Design the rocking carrier that links a breaker's plastic handle to its two main springs. It rocks 41° in two open notches of radius 2.58, in frame walls 1.2 thick and 19.2 apart over their outsides; take the notch centre as datum. The springs hook on 28.3 above it, 5.05 either side of the middle, with loops of 1.2 wire, 3.6 inside, and each pulls toward the notches with up to 79 N. The handle sits on top with a central peg of 2.4 and two ribs 8.9 apart. A cross pin, 3 mm in body with a 2.2 tail on the right, is riveted in 18 above the datum and 8.5 behind it, to push a lever when the breaker is reset. Guides in the case leave 20 across the feet.

The springs always pull the carrier into its notches, so it needs no pivot pins: two legs simply stand in them on rounded feet of radius 2.5. Each foot carries 79 N on 5 × 1.2 mm, or 13 MPa.

One strip of 1.2 mm steel, stamped and bent to a U 19.2 wide, puts the legs in line with the frame walls. The top plate is 8.8 wide, to fit between the handle's ribs, with a 2.6 hole for the peg. Each spring loop passes through two slots round a bar 1.9 wide.

The plate is the weak place. Taken as a simple beam, it sees 79 × 3.95 = 312 N mm on the 4.2 mm left beside the slots, or about 310 MPa. That is too much for plain DC01: it yields at 280 MPa at most, so the plate would be at least 10% over and would bend. The strip is therefore 16MnCr5, case-hardened after bending, only 0.1 to 0.2 mm deep so that a tough core is left. That core yields at some 600 MPa, nearly twice the stress, and the hard skin also protects the feet from wear. The legs flare backward to reach the cross pin.

The part in build123d (millimetres):

```python
"""Handle yoke. About its pivot."""

from math import cos, radians, sin
from build123d import *

DRAFT = 0.5
HOOK, RESET_PIN = Vector(0, 28.3), Vector(-8.5, 18)  # on the yoke, from its pivot
STEEL_T = 1.2  # 16MnCr5, case-hardened 0.1 to 0.2 deep after bending
STEEL_R = 0.8
HOLE_D = 3.15
SHOULDER = 0.4
FRAME_X = 9.6
FOOT_R, YOKE_R, YOKE_TOP, YOKE_FRONT, YOKE_REAR = 2.5, 1.4, (-4.4, 4.4), 87, 118  # foot and bends; top plate from and to; headings of the legs' edges
SPRING_X = 5.05
GROOVE_W = 1.35
HANDLE_PEG_D = 2.6
SUB = Mode.SUBTRACT


def polar(length, angle):
    return Vector(length * cos(radians(angle)), length * sin(radians(angle)))


def turned(point, angle, about=Vector()):
    return about + (Vector(point) - about).rotate(Axis.Z, angle)


def outline(*corners):
    """A face through corners (a, b) or (a, b, radius)."""
    with BuildSketch() as sketch:
        Polygon(*[corner[:2] for corner in corners], align=None)
        for corner in corners:
            if corner[2:]:
                fillet(sketch.vertices().sort_by_distance((*corner[:2], 0))[0], corner[2])
    return sketch.sketch


def corner(point, *radius):
    return (point.X, point.Y, *radius)


def mirrored(*corners):
    """Corners of the right half, and those of the left half after them."""
    return [*corners, *[(-a, *rest) for a, *rest in reversed(corners) if a]]


def side(face, x0, x1, mode=Mode.ADD):
    """A side view (u, h), extruded across."""
    return extrude(Plane.YZ.offset(x0) * face, x1 - x0, dir=(1, 0, 0), mode=mode)


def drafted(plan, h0, h1, mode=Mode.ADD, taper=DRAFT):
    """A plan view, extruded from h0 and narrowing toward h1."""
    start, solids = Plane.XY.offset(h0), []
    for face in plan.faces():
        solid = Solid.extrude(start * face, (0, 0, h1 - h0))
        walls = solid.faces().filter_by(lambda wall: abs(wall.normal_at().Z) < 0.5)
        solids.append(solid.draft(walls, start, taper if h1 > h0 else -taper) if taper else solid)
    add(solids, mode=mode)


def post(places, d, h0, h1, mode=Mode.ADD, taper=DRAFT):
    with BuildSketch() as plan, Locations(*places):
        Circle(d / 2)
    drafted(plan.sketch, h0, h1, mode, taper)


def rod(centre, d, x0, x1, mode=Mode.ADD):
    """A cylinder across, about the point (u, h)."""
    return extrude(Plane.YZ.offset(x0) * Pos(centre) * Face(Wire.make_circle(d / 2)), x1 - x0, mode=mode)


def channel(plane, half, web, leg, t=STEEL_T, r=STEEL_R):
    """A long U of strip, twice `half` wide outside, with its web's outside at `web` and its legs' ends at `leg`."""
    inner = web + t * (1 if leg > web else -1)
    return extrude(plane * outline(*mirrored((half, web, r + t), (half, leg), (half - t, leg), (half - t, inner, r))), 70, both=True)


def pin_holes(centre, d, half):
    """For a shouldered pin: its body passes the left wall, its tail the right one."""
    rod(centre, d, -half, 0, SUB)
    rod(centre, d - 2 * SHOULDER, 0, half, SUB)


def yoke_edge(lean, edge, length):
    """A point on the front or rear edge of the yoke's leg, from its pivot."""
    return turned(polar(FOOT_R, edge + (-90 if edge == YOKE_FRONT else 90)) + polar(length, edge), lean)


top, (rear, front) = HOOK.Y, YOKE_TOP
with BuildSketch() as view:
    add(outline(corner(yoke_edge(0, YOKE_FRONT, 0)), corner(yoke_edge(0, YOKE_FRONT, 20), 5), (front, top - 4.5), (front, top), (rear, top), (rear, top - 4.8, 1), corner(yoke_edge(0, YOKE_REAR, 23.5), 3), corner(yoke_edge(0, YOKE_REAR, 0))))
    Circle(FOOT_R)
with BuildPart() as part:
    channel(Plane.XZ, FRAME_X, top, -5, r=YOKE_R)
    side(view.sketch, -FRAME_X, FRAME_X, Mode.INTERSECT)
    pin_holes(RESET_PIN, HOLE_D, FRAME_X)
    post([(0, 0)], HANDLE_PEG_D, top, top - STEEL_T, SUB, 0)
    with BuildSketch(Plane.XY.offset(top)), Locations((0, HOOK.X)), GridLocations(2 * SPRING_X, 4.2, 2, 2):  # for the springs' loops
        RectangleRounded(GROOVE_W, 2.3, 0.3)
    extrude(amount=-STEEL_T, mode=SUB)

result = part.part
```
